This is the left wall of a robot's torso; the arm hangs on it. Datum: midway between the hips, x left, y back, z up, in mm.

- Shoulder servo: output face at x = 51.5, shaft at y −3, z 72, boss 12.7 across; its case reaches down to z 42. Holes for 2 mm tapping screws at y −10 and 4, z 45 and 52.5.
- Waist: top face at z 31; M2 screws come up at x 38, y −9 and 11.
- Deck: M2 threads against the inside at y −10 and 4, z 84.4; its top is at z 90.
- Chest cover: lies outside, M2 screws at y −20.5, z 52 and 81.
- Front and rear frames: inner faces at y −18.5 and 20.5; below z 44 stay between them.
- Hold a 5.5 mm arm loom inside at y 33, z 61, and a 7 mm leg loom at y 38, z 48.5.
- Above the deck, a 6 mm cord lifts the 2 kg robot.
- Servo stall 1.7 N m; 300 a year.

Everything but the waist lies in one upright plane, so the part is a flat wall with a foot. I cut it from 1.5 mm aluminium 5052-H32. Below z = 41 it slants inward at 40° and then turns level onto the waist. The foot is bent first, then the slant.

At stall the four shoulder screws take 1,700 / (4 × 7.9) = 54 N each. A 14 mm hole clears the boss.

The sheet is too thin for a good M2 thread, so the waist and chest screws get 3.8 mm holes for clinched nuts.

Above the deck the wall rises into a loop with a 20 × 7.5 mm hole for the cord. The strip over the hole is 3.75 mm high. With all 20 N on it, it sees 20 × 20 / 8 / 3.5 = 14 MPa.

An ear to the rear holds the looms: a 4.8 mm hole takes a push-in mount, and two holes 8 mm apart take a tie.

The part in build123d (millimetres):

```python
"""Left side plate."""

from math import atan2, cos, degrees, hypot, radians, sin, tan
from build123d import *

PLATE = 2
SHEET = 1.5
EDGE_PLAY = 0.4
M2_CLEAR = 2.2
M2_COARSE = 2.6
CLINCH_HOLE = 3.8
SERVO_WIDTH = 20
SERVO_TOP, SERVO_REAR = 18.5, -20.5
SERVO_MIDDLE = (SERVO_TOP + SERVO_REAR) / 2
HOLE_ROW = 7
HOLE_BOSS = 7
HOLE_NEAR = 12
HOLE_MID = 19.5
HOLE_FAR = 27
BOSS_PAIR, NEAR_PAIR, MID_PAIR, FAR_PAIR = ([(x, -HOLE_ROW), (x, HOLE_ROW)] for x in (HOLE_BOSS, HOLE_NEAR, HOLE_MID, HOLE_FAR))
BOSS_CLEAR = 14
HORN_FACE = 25.5
YOKE_REACH = 25.5
HOLDER_REACH = 35.5
THIGH_LENGTH = HOLDER_REACH + YOKE_REACH
ANKLE_X, ANKLE_Y = 22, -59
SHIN_LENGTH = hypot(ANKLE_X, ANKLE_Y)
ANKLE_HEIGHT = 3 * SHEET + SERVO_WIDTH / 2  # three sheets lie under the ankle servo
HIP_X = 33.5
SHOULDER_Y = -3
SHOULDER_Z = 72
FRONT_Y, REAR_Y = -SERVO_TOP, -SERVO_REAR  # inner faces of the two frames
SIDE_X, DECK_Z, WAIST_Z = 53, 90, 31
SIDE_INSIDE = SIDE_X - SHEET
SHOULDER_X = SIDE_INSIDE - SERVO_TOP  # origin of the shoulder pitch servo
FRAME_TOP = DECK_Z - PLATE - EDGE_PLAY
SIDE_FRONT, SIDE_BACK, SIDE_WING, SIDE_KNEE, SIDE_SLANT, SIDE_FOOT_END = -25, 27, 44.5, 41, 40, 34
SIDE_WINDOW = (4.5, 32)
EAR_BACK, EAR_STEP, EAR_NECK, EAR_TOP = 45, 53, 38, 67  # the side plate's ear, which holds the looms
ARM_LOOM_AT = (33, 61)
LEG_LOOM_AT = (38, 48.5)
SADDLE_HOLE = 4.8
LEG_WRAP = 7
TIE = 1
LOOP_FOOT, LOOP_TOP_WIDTH, LOOP_TOP, LOOP_CORNER, LOOP_HOLE, LOOP_HOLE_Z = 31, 22, 103, 4, (20, 7.5), 95.5
SIDE_FOOT_SCREWS = [(38, -9), (38, 11)]
TAB_Z = 84.4
SIDE_DECK_SCREWS = [(SHOULDER_Y - HOLE_ROW, TAB_Z), (SHOULDER_Y + HOLE_ROW, TAB_Z)]
BUSH_LIP = 1.5
HIP_WINDOW_AT = (28, 16.5)
CHEST_SCREWS = [(-20.5, 52), (-20.5, 81)]
BATTERY_Z = 44
BOARD = (88, 46, 1.6)
BOARD_Z = 60
STANDOFF = 4
BOARD_TOP = REAR_Y + STANDOFF + BOARD[2]
XT60 = (15.5, 16.3, 8.2)
XT60_PITCH = 7.2
XT60_AT = (6, -26)
XT60_PLUG_LENGTH = 8.2
PH_PITCH = 2
PH_AT = (-24.5, -33.2)
PH_MATED = 8
RIGHT, LEFT = -1, 1
POSE = {
    RIGHT: {"hip roll": 10, "hip pitch": -9, "knee": 5, "shoulder pitch": 4, "shoulder roll": 13.5, "elbow": -94.5, "wrist": -1},
    LEFT: {"hip roll": 5.5, "hip pitch": -5, "knee": 3, "shoulder pitch": 0, "shoulder roll": 11, "elbow": -91.5, "wrist": 0},
}
X, Y, Z = Vector(1, 0, 0), Vector(0, 1, 0), Vector(0, 0, 1)


class Outline(BaseSketchObject):
    """A polygon; a corner given as (x, y, r) is rounded."""

    def __init__(self, *corners, mode=Mode.ADD):
        shape = Face(Wire.make_polygon([corner[:2] for corner in corners]))
        for x, y, radius in (corner for corner in corners if len(corner) == 3):
            shape = shape.fillet_2d(radius, [shape.vertices().sort_by_distance((x, y, 0))[0]])
        super().__init__(shape, mode=mode)


def symmetric(half):
    """The corners of a whole outline from those of its right half."""
    return half + [(-x, *rest) for x, *rest in reversed(half) if x]


def setback(angle, thickness):
    """From the sharp outside corner to where a bend begins."""
    return 2 * thickness * tan(radians(angle) / 2)


def bend(start, end, leg, other_leg, thickness=SHEET):
    """The bend whose sharp outside corner would run from start to end, between legs that leave it in the two directions."""
    start, end = Vector(start), Vector(end)
    angle = 180 - leg.get_angle(other_leg)
    inward = (other_leg - leg * leg.dot(other_leg)).normalized()
    a, b = (corner + leg * setback(angle, thickness) for corner in (start, end))
    section = Face(Wire.make_polygon([a, b, b + inward * thickness, a + inward * thickness]))
    revolve(section, Axis(a + inward * 2 * thickness, inward.cross(leg)), angle)


def holes(points, diameter):
    with Locations(*points):
        Circle(diameter / 2, mode=Mode.SUBTRACT)


def shoulder_holes():
    return [(SHOULDER_Y + y, SHOULDER_Z - x) for x, y in MID_PAIR + FAR_PAIR]


def make_left_side_plate():
    """Carries the shoulder pitch servo, the carrying loop and, on its ear, the looms; below, it slants in to a foot on the waist."""
    front, back = FRONT_Y + EDGE_PLAY, REAR_Y - EDGE_PLAY
    middle, slant = (front + back) / 2, Vector(-sin(radians(SIDE_SLANT)), 0, -cos(radians(SIDE_SLANT)))
    slant_length = (SIDE_KNEE - WAIST_Z) / cos(radians(SIDE_SLANT))
    knee = Vector(SIDE_X, 0, SIDE_KNEE)
    heel, upper, lower = knee + slant * slant_length, setback(SIDE_SLANT, SHEET), setback(90 - SIDE_SLANT, SHEET)
    loop = symmetric([(LOOP_FOOT / 2, DECK_Z), (LOOP_FOOT / 2, LOOP_TOP - LOOP_CORNER, 2), (LOOP_TOP_WIDTH / 2, LOOP_TOP, 2)])
    with BuildPart() as plate:
        with BuildSketch(Plane.YZ.offset(SIDE_X)):
            Outline((front, SIDE_KNEE + upper), (back, SIDE_KNEE + upper), (back, SIDE_WING), (EAR_BACK, SIDE_WING, 2), (EAR_BACK, EAR_STEP, 2),
                    (EAR_NECK, EAR_STEP, 2), (EAR_NECK, EAR_TOP, 4), (SIDE_BACK, EAR_TOP, 2), (SIDE_BACK, FRAME_TOP, 1), (SHOULDER_Y + LOOP_FOOT / 2, FRAME_TOP),
                    *[(SHOULDER_Y + y, *rest) for y, *rest in loop[1:-1]], (SHOULDER_Y - LOOP_FOOT / 2, FRAME_TOP), (SIDE_FRONT, FRAME_TOP, 1), (SIDE_FRONT, SIDE_WING, 1), (front, SIDE_WING))
            with Locations((SHOULDER_Y, LOOP_HOLE_Z)):
                RectangleRounded(*LOOP_HOLE, 2.5, mode=Mode.SUBTRACT)
            holes([(SHOULDER_Y, SHOULDER_Z)], BOSS_CLEAR)
            holes(shoulder_holes(), M2_CLEAR)
            holes(SIDE_DECK_SCREWS, M2_COARSE)
            holes(CHEST_SCREWS, CLINCH_HOLE)
            holes([ARM_LOOM_AT], SADDLE_HOLE)
            with Locations(LEG_LOOM_AT):
                holes(symmetric([((LEG_WRAP + TIE) / 2, 0)]), M2_COARSE)
        extrude(amount=-SHEET)
        bend(knee + Y * front, knee + Y * back, Z, slant)
        with BuildSketch(Plane(knee + Y * middle + slant * (slant_length + upper - lower) / 2, x_dir=slant, z_dir=slant.cross(Y))):
            Rectangle(slant_length - upper - lower, back - front)
            RectangleRounded(*SIDE_WINDOW, 0.8, mode=Mode.SUBTRACT)
        extrude(amount=-SHEET)
        bend(heel + Y * front, heel + Y * back, -slant, -X)
        with BuildSketch(Plane.XY.offset(WAIST_Z)):
            Outline((heel.X - lower, front), (heel.X - lower, back), (SIDE_FOOT_END, back, 2), (SIDE_FOOT_END, front, 2))
            holes(SIDE_FOOT_SCREWS, CLINCH_HOLE)
        extrude(amount=SHEET)
    return plate.part


SIDE_NAMES = {RIGHT: "right", LEFT: "left"}


def down(link, length):
    return link * Pos(0, 0, -length)


def leg_links(torso, side, lean=0):
    """Hip, thigh, shin, ankle and foot, each with its origin on the axis above it; the sole is level."""
    pose = POSE[side]
    angles = {"ankle pitch": -pose["hip pitch"] - pose["knee"], "ankle roll": side * lean - pose["hip roll"]}
    hip = torso * Pos(side * HIP_X, 0, 0) * Rot(Y=-side * pose["hip roll"])
    thigh = down(hip, 2 * YOKE_REACH) * Rot(X=pose["hip pitch"])
    shin = down(thigh, THIGH_LENGTH) * Rot(X=pose["knee"])
    ankle = down(shin, SHIN_LENGTH) * Rot(X=angles["ankle pitch"])
    foot = down(ankle, 2 * YOKE_REACH) * Rot(Y=-side * angles["ankle roll"])
    return {"hip": hip, "thigh": thigh, "shin": shin, "ankle": ankle, "foot": foot}, angles


def arm_links(torso, side):
    pose = POSE[side]
    shoulder = torso * Pos(side * (SHOULDER_X + HORN_FACE + YOKE_REACH), SHOULDER_Y, SHOULDER_Z) * Rot(X=pose["shoulder pitch"])
    upper_arm = shoulder * Rot(Y=-side * pose["shoulder roll"])
    forearm = down(upper_arm, 2 * HOLDER_REACH) * Rot(X=pose["elbow"])
    hand = down(forearm, 2 * YOKE_REACH) * Rot(Y=-side * pose["wrist"])
    return {"shoulder": shoulder, "upper arm": upper_arm, "forearm": forearm, "hand": hand}


def point(frame, at=(0, 0, 0)):
    return (frame * Pos(*at)).position


def heading(frame, way):
    return point(frame, way) - frame.position


def rounded(vector):
    return [round(value, 4) for value in vector]


def seat(link, shaft, along, at=(0, 0, 0)):
    """The frame of a servo or bracket on a link."""
    return link * Plane(at, x_dir=along, z_dir=shaft).location


stride = leg_links(Location(), LEFT)[0]["foot"].position - leg_links(Location(), RIGHT)[0]["foot"].position
LEAN = degrees(atan2(stride.Z, stride.X))
HIP_HEIGHT = ANKLE_HEIGHT - leg_links(Rot(Y=LEAN), LEFT)[0]["foot"].position.Z
TORSO = Pos(0, 0, HIP_HEIGHT) * Rot(Y=LEAN)
links = {"torso": TORSO, "head": TORSO}
for side, side_name in SIDE_NAMES.items():
    leg, ankle_angles = leg_links(TORSO, side, LEAN)
    POSE[side].update(ankle_angles)
    links.update({f"{side_name} {name}": frame for name, frame in (leg | arm_links(TORSO, side)).items()})


def across(y, way):
    """A face of the torso that looks forward (-1) or backward (1), with x to the right as seen from outside, and y up."""
    return seat(TORSO, way * Y, -way * X, (0, y, 0))


REAR = across(REAR_Y + SHEET, 1)
CONTROLLER = REAR * Pos(0, BOARD_Z, STANDOFF - SHEET)
COMPONENTS = CONTROLLER * Pos(0, 0, BOARD[2])
PH_SOCKET = COMPONENTS * Pos(*PH_AT)
POWER_WIRE = 4
SENSOR_WIRE = 1
POWER_BEND = 13
RED = "#8e1b14 rubber"
BLACK = "black rubber"
cables = []


def cable(d, finish, *stations):
    """Stations are (body, point) or (body, point, direction); a direction left out follows the arc through the neighbours."""
    through = []
    for k, (body, at, *way) in enumerate(stations):
        if not way:
            before = at - stations[k - 1][1] if k else stations[1][1] - at
            after = stations[k + 1][1] - at if k + 1 < len(stations) else before
            way = [before.normalized() * after.length + after.normalized() * before.length]
        through.append([body, rounded(at), rounded(way[0].normalized())])
    cables.append({"d": d, "finish": finish, "through": through})


def on(link, side, at, way=None):
    """A station on a link of that side, with x outward."""
    body, (x, y, z) = link if link in links else f"{SIDE_NAMES[side]} {link}", at
    station = body, point(links[body], (side * x, y, z))
    if way is None:
        return station
    x, y, z = way
    return station + (heading(links[body], (side * x, y, z)),)


def arc(side, start, way, toward, radius, angle):
    """Stations on the torso along a bend that leaves its start in one direction and curves toward the other."""
    turns = [(cos(radians(a)), sin(radians(a))) for a in range(0, angle + 1, 30)]
    return [on("torso", side, start + (toward * (1 - c) + way * s) * radius, way * c + toward * s) for c, s in turns]


def tunnel(d, x):
    """A wire's way through the front and rear frames, and between them over the left hip servo."""
    front, rear = [on("torso", LEFT, (x, y, TUNNEL_Z), Y) for y in (TUNNEL_MOUTH, REAR_Y + SHEET + BUSH_LIP)]
    return [front, on("torso", LEFT, (x, -SERVO_MIDDLE, (SERVO_WIDTH + d) / 2), Y), rear]


TUNNEL_Z, TUNNEL_MOUTH, WIRE_SLANT, WIRE_LOOP_Y = HIP_WINDOW_AT[1], FRONT_Y - SHEET - BUSH_LIP, 17, 44
slant = Z.rotate(Axis.Y, WIRE_SLANT)
for finish, pole, x in ((RED, 1, 19.5), (BLACK, -1, 23.5)):
    mouth, hang = Vector(x, TUNNEL_MOUTH, TUNNEL_Z), Vector(x, WIRE_LOOP_Y, TUNNEL_Z - POWER_BEND)
    start = mouth + slant * ((BATTERY_Z - TUNNEL_Z) / slant.Z) - 10 * Y
    plug_end = Vector(pole * XT60_PITCH / 2 - XT60_AT[0], BOARD_TOP + XT60[2] / 2, BOARD_Z + XT60_AT[1] - XT60[1] - XT60_PLUG_LENGTH)
    span = Vector(plug_end.X, plug_end.Y, hang.Z) - hang
    cable(POWER_WIRE, finish, on("torso", LEFT, start, -slant), *arc(LEFT, mouth + (slant - Y) * POWER_BEND, -slant, Y, POWER_BEND, 60), *tunnel(POWER_WIRE, x),
          *arc(LEFT, hang + (Z - Y) * POWER_BEND, Y, -Z, POWER_BEND, 60), *arc(LEFT, hang, -Z, span.normalized(), span.length / 2, 180), on("torso", LEFT, plug_end, Z))
for pole, x in ((1, 15.5), (-1, 16.7)):
    plug_end = point(PH_SOCKET, (pole * PH_PITCH / 2, 0, PH_MATED))
    cable(SENSOR_WIRE, BLACK, on("torso", LEFT, (x + 9, -26, BATTERY_Z), -Z), *[on("torso", LEFT, at) for at in ((x + 7, -26, 33), (x + 1, -27, 21))], *tunnel(SENSOR_WIRE, x),
          on("torso", LEFT, (x - 1, 35, 22), (0, 1, 0.5)), on("torso", LEFT, (x + 3.5, 41, 26), X), ("torso", plug_end, heading(TORSO, -Y)))

result = make_left_side_plate()
```
